Beside a machine's moving portal, a sleeve of five leads, 12 mm across, rolls in an upright loop, and its lower run needs a smooth bed that keeps it from wandering sideways. Measured from the rear left corner of the base plate, inward and forward, the sleeve's middle runs 2.5 mm inside the left edge and 8 mm above the plate; a clip holds it up to 123 mm forward of the rear edge, and the bend starts anywhere from 90 mm forward of that edge to 13 mm behind it. A bearing stand's side face lies 12 mm inside the left edge, and the plate has M3 threads 5 mm inside it, 15 and 105 mm from the rear. The load is only the leads' weight; one piece is required, indoors.

A catalogue channel of 20 x 20 x 2 mm already has the right shape, so this is a sawn length of aluminium with two holes. Its 16 mm inside width takes the 12 mm sleeve with some play, and the 2 mm floor puts the sleeve's middle at the 8 mm asked for.

It is 115 mm long. It starts just behind the clip and ends flush with the base's rear edge; at full rear travel the last 13 mm of the run hang free, which a sleeve of leads can bear.

The stand leaves little room on the inner side, so the channel sits 0.5 mm from it and hangs 8.5 mm over the base's left edge. The screws therefore can't be in its middle: they are 3.5 mm off centre, where there is plate beneath them. Their heads are countersunk into the floor, so the sleeve doesn't rub on them.

The model, in CadQuery:

```python
"""Cable trough. Origin under the middle of its front end, on the base plate; X runs to the rear, Y outward over the plate's left edge."""

import cadquery as cq

CLEARANCE = {3: 3.4, 4: 4.5, 5: 5.5, 6: 6.6, 8: 9.0}
SUNK_HEAD = 2.24  # ISO 10642 head over thread diameter

TROUGH = (115, 20, 20)
TROUGH_WALL = 2
TROUGH_SCREW = 3
TROUGH_HOLES = [(10, -3.5), (100, -3.5)]

length, width, height = TROUGH
channel = (
    cq.Workplane("XY", origin=(0, 0, TROUGH_WALL))
    .box(length, width - 2 * TROUGH_WALL, height - TROUGH_WALL, centered=(False, True, False))
)

trough = (
    cq.Workplane("XY")
    .box(length, width, height, centered=(False, True, False))
    .cut(channel)
    .copyWorkplane(cq.Workplane("XY", origin=(0, 0, TROUGH_WALL)))
    .pushPoints(TROUGH_HOLES)
    .cskHole(CLEARANCE[TROUGH_SCREW], SUNK_HEAD * TROUGH_SCREW, 90)
)

result = trough
```
